Inside the left control surface of a UAV's tail, a core must hold two 0.6 mm plywood facings apart and anchor hinges and horn. The surface is 378 mm long and reaches 60 mm behind its hinge line; at its thickest it measures 16.4 mm, 4.2 mm behind that line, and its edge is 1.3 mm. It swings 30 degrees up and 25 down past a spar 1.5 mm ahead of the line. Hinge shanks of 4.9 mm reach 24 mm back from the line at −160, −15 and 160 mm from the middle, positive outboard. The horn sits on the underside and has two pegs, 4.7 mm across and reaching 4 mm in, at −63 mm, 17 and 29 mm behind the line, and sees up to 89 N. It should be very light. Twenty a year.

The facings carry the bending, so the core needs only to be light and to have wood where something is anchored. Cedar is ripped to the wedge, then routed right through with eight windows.

Wood stays in bands 12 mm wide at each hinge, 20 mm at the horn and 5 mm at the ends. Long gaps are divided, so that no facing spans more than 80 mm. Window corners have 7 mm radii, which suits the cutter.

The front edge is bevelled above and below. At 30 degrees up, the surface's top corner still clears the spar by 1 mm; a square front would strike it.

Hinge holes are 5 mm across and end 26 mm behind the hinge line, inside their bands. The horn's peg holes are blind, so the upper facing stays whole. The core stops 6 mm short of the trailing edge, where the facings meet.

CAD program (build123d, mm):

```python
"""Ruddervator left."""

import math
from build123d import *

BOND = 0.1  # glue line
SKIN_END_Z = 22
HINGE_GAP = 1.5
HINGE_HOLE = 5
HINGE_DEPTH = 26
HINGE_NOSE = 2.6
EDGE_T = 1.3
FACING, CORE_SHORT = 0.6, 6  # a control surface is a routed cedar core between plywood facings, which meet behind it
CORE_WINDOW, CORE_WINDOW_L, CORE_WINDOW_R = (10, 14), 80, 7  # from the hinge line and from the trailing edge; longest; corners
CORE_RIB, HINGE_RIB, HORN_RIB = 5, 12, 20
ARM_TOP = 17
HORN_T = 4
HORN_PEGS = (17, 29)
PEG_D = 5
PEG_L = 5
BAY_EARS_X = 5
BAY_HORN_X = BAY_EARS_X + ARM_TOP - HORN_T / 2
RUDDER = (-146, 232)
RUDDER_CHORD = 60
RUDDER_HINGES = (-160, -15, 160)


def aim(at, way):
    """A place whose z points along way."""
    return Location(Plane(at, z_dir=way))


HIGH = (Align.CENTER, Align.CENTER, Align.MAX)


def strip(corners, length, hinges):
    """A bevelled wooden strip along x, centred, with the hinge line as its axis."""
    with BuildPart() as wood:
        with BuildSketch(Plane.YZ):
            Polygon(*corners, align=None)
        extrude(amount=length / 2, both=True)
        with Locations(*[aim((x, 0, 0), (0, -1, 0)) for x in hinges]):
            Hole(HINGE_HOLE / 2, HINGE_DEPTH)
    return wood.part


def underside(corners, y):
    (y0, z0), (y1, z1) = corners[1:3]
    return z0 + (z1 - z0) * (y - y0) / (y1 - y0)


def flank(section, top):
    """A control surface's top or underside: a place at its front edge with y along it and z upward, and its width."""
    (y0, z0), (y1, z1) = (section[4], section[3]) if top else section[1:3]
    return Pos(0, y0, z0) * Rot(math.degrees(math.atan2(z1 - z0, y1 - y0)), 0, 0), math.hypot(y1 - y0, z1 - z0)


def core_corners(section):
    """What is left between the facings."""
    corners = []
    for top in (False, True):
        (place, width), deep = flank(section, top), (FACING + BOND / 2) * (-1 if top else 1)
        corners += [tuple((place * Pos(0, y, deep)).position)[1:] for y in (0, width - CORE_SHORT)][:: -1 if top else 1]
    return [section[0], *corners, section[5]]


def core_windows(section, length, hinges, pegs):
    """Middle and size of each window, on the underside; wood is left at the ends, the hinges and the horn."""
    front, back = CORE_WINDOW[0] - section[1][0], flank(section, False)[1] - CORE_WINDOW[1]
    ribs, windows = sorted([(-length / 2, 2 * CORE_RIB), (length / 2, 2 * CORE_RIB), (pegs, HORN_RIB), *[(x, HINGE_RIB) for x in hinges]]), []
    for (a, a_wide), (b, b_wide) in zip(ribs, ribs[1:]):
        start, clear = a + a_wide / 2, b - a - (a_wide + b_wide) / 2
        count = math.ceil(clear / CORE_WINDOW_L)
        pitch = (clear + CORE_RIB) / count
        windows += [((start + (k + 0.5) * pitch - CORE_RIB / 2, (front + back) / 2), (pitch - CORE_RIB, back - front)) for k in range(count)]
    return windows


def surface_core(section, length, hinges, pegs):
    """It lies flat on its lower facing, whose front edge is the x axis."""
    with BuildPart() as core:
        wood = strip(core_corners(section), length, hinges)
        with Locations(flank(section, False)[0].inverse()):
            add(wood)
            with Locations(*[(pegs, y, underside(section, y) + PEG_L + 1) for y in HORN_PEGS]):
                Cylinder(PEG_D / 2, 2 * PEG_L, align=HIGH, mode=Mode.SUBTRACT)
        with BuildSketch():
            for middle, size in core_windows(section, length, hinges, pegs):
                with Locations(middle):
                    RectangleRounded(*size, CORE_WINDOW_R)
        extrude(amount=SKIN_END_Z, mode=Mode.SUBTRACT)
    return core.part


RUDDER_SECTION = [(HINGE_GAP, -HINGE_NOSE), (4.2, -8.2), (RUDDER_CHORD, -EDGE_T / 2), (RUDDER_CHORD, EDGE_T / 2), (4.2, 8.2), (HINGE_GAP, HINGE_NOSE)]
RUDDER_PEGS = -BAY_HORN_X - sum(RUDDER) / 2
RUDDER_BUILD = (RUDDER_SECTION, RUDDER[1] - RUDDER[0], RUDDER_HINGES, RUDDER_PEGS)

result = surface_core(*RUDDER_BUILD)
```
